Please design the outer case of a miniature slide switch. Depths run from its top face, lengths from that face's centre.

- Slider: a 5.5 x 3.4 mm plate running lengthwise at depth 0.5, guided with 0.1 mm a side. Its 2.0 mm square knob comes up through the top and must stop 1.0 mm either side of centre.
- Base: 7.4 x 3.5 x 0.8 mm, upper face at depth 3.2, lower edges rounded 0.2. Central side tongues, 4.6 mm long, make it 4.4 mm wide. Locate it and hold it for good.
- A 0.15 mm spring strip stands between one end of the base and your end wall, with 0.05 mm play.
- Board: face at depth 4.7, up to 1.6 mm thick, two 1.5 mm holes 8.2 mm apart on the long centreline, soldered.

The knob takes 5 N sideways, 3.4 mm above the top; the slider then presses 7 N on the base near one long edge. Room is 10 x 5 mm. Dry indoor use, 5 million a year.

One stamping has to guide, stop, close and mount, so I fold it from 0.4 mm DC01 in a progressive die and nickel plate it for soldering. The steel is soft because the tabs are bent at assembly.

Inside it is 7.8 x 3.6 mm, which gives the slider its 0.1 mm a side and the strip its gap. The slot is 4.0 x 2.2 mm, and its ends stop the knob.

Each long wall has a 4.7 mm notch with its floor at depth 3.2, where the base's tongue seats. Four tabs, 1.45 mm long, turn in beneath. With the knob at a stop, the nearer of two takes 7 x 4.08 / 6.15 = 4.6 N, and 4.6 x 0.8 / (1.45 x 0.4² / 6) = 95 MPa.

The end walls run on to 4.7 mm and keep the tabs 0.3 mm off the board. Their legs are 1.2 x 0.4 mm, 1.26 mm across corners in a 1.5 mm hole, and taper to 0.4 mm to find it. Round reliefs part the folds at each corner.

The model, in FreeCAD:

```python
"""Frame. The folded case; with open_depth, its four tabs still stand straight, that deep."""

import FreeCAD as App
import Part
from FreeCAD import Vector

PITCH = 2.0
LEG_SPAN = 8.2
STROKE = PITCH
PLAY = 0.1  # a side, round the slider
CORNER_R = 0.2
SHEET = 0.4
BEND_R = 0.2
FOLD = BEND_R + SHEET
LENGTH = LEG_SPAN + SHEET
WIDTH = 4.4
HEIGHT = 4.7  # to the stand-offs
INNER_L = LENGTH - 2 * SHEET
SEAM = 0.1
WALL_L = INNER_L - 2 * SEAM
RELIEF = 0.2
RELIEF_R = 0.15
NOTCH_L = 4.7
NOTCH_DEPTH = 3.2
TAB_FLAT = 0.4  # turned in under the base
LEG_W = 1.2
LEG_L = 2.4
LEG_TAPER = 1.2
LEG_TIP = 0.4
BASE_T = 0.8
TAB_DEPTH = NOTCH_DEPTH + BASE_T + SHEET
KNOB = 2.0
SLOT_L = KNOB + STROKE
SLOT_W = KNOB + 2 * PLAY

X = Vector(1, 0, 0)
Y = Vector(0, 1, 0)
Z = Vector(0, 0, 1)


def symmetric(half):
    """A whole outline from the corners (x, y, radius) of its right half."""
    return half + [(-x, y, r) for x, y, r in reversed(half) if x]


def profile(across, corners, reach):
    """A prism through the corners (x, y, radius), reaching both ways from the upright plane along across."""
    normal = across.cross(Z)
    points = [across * x + Z * y for x, y, _ in corners]
    face = Part.Face(Part.makePolygon(points + points[:1]))
    body = face.translated(normal * -reach).extrude(normal * (2 * reach))
    for point, (_, _, radius) in zip(points, corners):
        if radius:
            edge = min(body.Edges, key=lambda e: e.CenterOfMass.distanceToPoint(point))
            body = body.makeFillet(radius, [edge])
    return body


def band(across, width, height, length):
    """A closed band of sheet with bent corners, its top at z = 0."""
    outer = symmetric([(width / 2, 0, FOLD), (width / 2, -height, FOLD)])
    inner = symmetric([(width / 2 - SHEET, -SHEET, BEND_R), (width / 2 - SHEET, SHEET - height, BEND_R)])
    return profile(across, outer, length / 2).cut(profile(across, inner, length / 2))


def long_wall(depth):
    """Half of a long wall below its fold: corner relief, seam, tab and the base's notch."""
    end = WALL_L / 2
    return [(end - RELIEF, -FOLD - RELIEF, RELIEF_R), (end, -FOLD - RELIEF, 0), (end, -depth, 0),
            (NOTCH_L / 2, -depth, 0), (NOTCH_L / 2, -NOTCH_DEPTH, 0)]


def end_wall():
    """Half of an end wall below its fold: corner relief, stand-off and tapered leg."""
    tip = HEIGHT + LEG_L
    return [(WIDTH / 2 - FOLD, -FOLD - RELIEF, RELIEF_R), (WIDTH / 2, -FOLD - RELIEF, RELIEF_R),
            (WIDTH / 2, -HEIGHT, CORNER_R), (LEG_W / 2, -HEIGHT, RELIEF_R),
            (LEG_W / 2, LEG_TAPER - tip, 0), (LEG_TIP / 2, -tip, 0)]


open_depth = None

# between the tabs' tips
gap_w = WIDTH - 2 * (FOLD + TAB_FLAT)
gap = Part.makeBox(2 * LENGTH, gap_w, 2 * FOLD, Vector(-LENGTH, -gap_w / 2, -TAB_DEPTH - FOLD))
sides = (
    band(Y, WIDTH, 2 * HEIGHT if open_depth else TAB_DEPTH, LENGTH)
    .cut(gap)
    .common(profile(
        X, symmetric([(WALL_L / 2 - RELIEF, 0, 0)] + long_wall(open_depth or TAB_DEPTH)), WIDTH
    ))
)

# the slot's ends stop the knob
slot = Part.makeBox(SLOT_L, SLOT_W, SHEET, Vector(-SLOT_L / 2, -SLOT_W / 2, -SHEET))
slot = slot.makeFillet(CORNER_R, [e for e in slot.Edges if e.BoundBox.ZLength > SHEET / 2])

frame = (
    band(X, LENGTH, 2 * HEIGHT, WIDTH)
    .common(profile(Y, symmetric([(WIDTH / 2 - FOLD, 0, 0)] + end_wall()), LENGTH))
    .fuse(sides)
    .cut(slot)
    .removeSplitter()
)

result = frame
Part.show(result)
```
